- Fixed half of the universal joint at the foot of a leg.
- Datum: pivot centre; x runs along the pivot, outward.
- It stands on a deck 42 mm below the pivot, welded into an 8 mm plate with a pocket 54.6 x 24.4, corners 3 mm, centred at x = -3.
- It carries a turning joint block, 24 mm wide over its bush flanges.
- The pivot is a shoulder screw, 10 x 40 with M8 x 13 thread, put in from outside.
- The leg's end plate, 17 to 27 mm from the pivot, has an opening 60 x 34 that must swing freely round this part. The leg leans up to 47° inward, 17° outward and 49° to either side, but never fully inward and fully sideways at once. A motor's flat tail lies 28 mm from the pivot and tilts inward over it.
- Peak force 3.8 kN, of which up to 2.8 kN along the pivot when the leg leans furthest; about 15 kN in a rare hard stop.
- 360 a year.

The ears must be strong, weldable and bored in line, so the clevis is milled from one S355 block. Its foot is 54.2 x 24 mm and fills the plate's pocket.

The slot is 24.2 mm, which gives the joint block 0.1 mm at each flange. The inner ear is 18 mm thick, to hold 14.3 mm of M8 thread and the last 3.7 mm of the screw's shoulder. With the shoulder in both ears, the thread isn't bent. The outer ear is 12 mm. If it alone takes 2.8 kN at 34 mm above the slot's floor, it sees 2,800 x 34 / 576 = 165 MPa. A hard stop at that lean puts 11 kN along the pivot, and 11,000 x 34 / 576 = 650 MPa would bend the outer ear if it stood alone. But the screw's head lies 0.1 mm outside it, and then ties it to the inner ear. Before both fold, they bear 345 x 24 x (12² + 18²) / (4 x 34) = 28,000 N. The outer ear may still keep a slight set, so the slot must be measured after such a stop.

The tops are rounded to 12 mm about the pivot, so they stay inside the leg's opening as it swings. The inner ear's end is bevelled by 6 mm, because the motor's tail comes down there when the leg tilts.

CAD program (CadQuery, mm):

```python
"""Seat clevis."""

import math
import cadquery as cq

DECK_T = 5
TUBE_H = 25
BASE_H = TUBE_H + DECK_T
FOOT_Z = 72
LEAD_IN = 0.5
SEAT_T = 8
EAR_R = 12
CROSS_X = 22
PIVOT_D = 10
BUSH_WALL = 1
END_PLAY = 0.1
CLEVIS_GAP = CROSS_X + 2 * (BUSH_WALL + END_PLAY)
CLEVIS_IN, CLEVIS_OUT = -CLEVIS_GAP / 2 - 18, CLEVIS_GAP / 2 + 12
CLEVIS_BOTTOM, CLEVIS_CORNER = BASE_H - FOOT_Z, 3
CLEVIS_FLOOR = CLEVIS_BOTTOM + SEAT_T
NOSE_CHAMFER, NOSE_ANGLE = 6, 30  # the inner ear is bevelled, to pass under the motor at full pitch; the bevel runs out on its flanks
PIVOT_L = 40  # shoulder of the ISO 7379 screw
PIVOT_SEAT = CLEVIS_OUT + END_PLAY - PIVOT_L


def turned(*profile):
    """A round body about x, from its half section: (diameter, x) corners."""
    return cq.Workplane("XY").polyline([(x, d / 2) for d, x in profile]).close().revolve(360, (0, 0), (1, 0))


def ear(start, thickness, root, radius=EAR_R):
    """A lug with a round end about the x axis, from its root at z = root."""
    return (
        cq.Workplane("YZ", origin=(start, 0, 0))
        .moveTo(-radius, root)
        .lineTo(-radius, 0)
        .threePointArc((0, radius), (radius, 0))
        .lineTo(radius, root)
        .close()
        .extrude(thickness)
    )


CLEVIS_L, CLEVIS_MIDDLE = CLEVIS_OUT - CLEVIS_IN, (CLEVIS_OUT + CLEVIS_IN) / 2


def clevis_nose():
    """A wedge round the clevis, rounded about the pivot; its chamfer bevels the inner ear."""
    radius = EAR_R + NOSE_CHAMFER
    tip, base = radius / math.sin(math.radians(NOSE_ANGLE)), CLEVIS_BOTTOM - radius
    half = (tip - base) * math.tan(math.radians(NOSE_ANGLE))
    return (
        cq.Workplane("YZ", origin=(CLEVIS_IN, 0, 0))
        .polyline([(0, tip), (-half, base), (half, base)])
        .close()
        .extrude(2 * CLEVIS_L)
        .edges(">Z")
        .fillet(radius)
        .faces("<X")
        .edges()
        .chamfer(2 * NOSE_CHAMFER)
    )


block = (
    cq.Workplane("XY", origin=(CLEVIS_MIDDLE, 0, CLEVIS_BOTTOM))
    .box(CLEVIS_L, 2 * EAR_R, 2 * EAR_R - CLEVIS_BOTTOM, centered=(True, True, False))
    .edges("|Z")
    .fillet(CLEVIS_CORNER)
)
gap = cq.Workplane("XY", origin=(0, 0, CLEVIS_FLOOR)).box(
    CLEVIS_GAP, 4 * EAR_R, -2 * CLEVIS_FLOOR, centered=(True, True, False)
)
mouth = PIVOT_D + 2 * LEAD_IN
# the pivot's shoulder lies in both ears, and its thread in the inner one
pivot = turned(
    (0, CLEVIS_IN),
    (8, CLEVIS_IN),
    (8, PIVOT_SEAT),
    (PIVOT_D, PIVOT_SEAT),
    (PIVOT_D, CLEVIS_OUT - LEAD_IN),
    (mouth, CLEVIS_OUT),
    (0, CLEVIS_OUT),
)

result = (
    ear(CLEVIS_IN, CLEVIS_L, CLEVIS_BOTTOM)
    .intersect(block)
    .intersect(clevis_nose())
    .cut(gap)
    .cut(pivot)
)
```
